Each flank of a cleaning robot shows its state with a coloured signal lamp. The lamp module sits behind the side cover; this part closes the opening in front of it and spreads the light.

1. The opening is 122.6 × 25.6 mm with fully round ends.
2. The module's flat face lies 3 mm behind the cover's outer face and is larger than the opening all round.
3. Nothing may stand proud, since the robot brushes past shelves.
4. Single light points should not show.
5. Wiped with mild cleaner; 5 to 40 °C.
6. 800 a year.

White translucent acrylic scatters the module's light points and can be cut by laser from sheet, so no tool is needed.

A thickness of 3 mm brings the lens flush with the cover when it is bonded to the module's face. It needs no rim or clips, because the larger module stops it from behind.

The outline is a slot of 122 × 25 mm with round ends. That leaves 0.3 mm all round for paint and trimming tolerance. Acrylic grows by about 0.07 mm per metre and degree, so 20 degrees lengthen it by 0.17 mm, which the gaps take up.

CAD program (CadQuery, mm):

```python
"""Lamp lens."""

import cadquery as cq

WALL = 3                                # formed ABS covers
LAMP = (122, 25)

result = cq.Workplane("XY").slot2D(*LAMP).extrude(WALL)
```
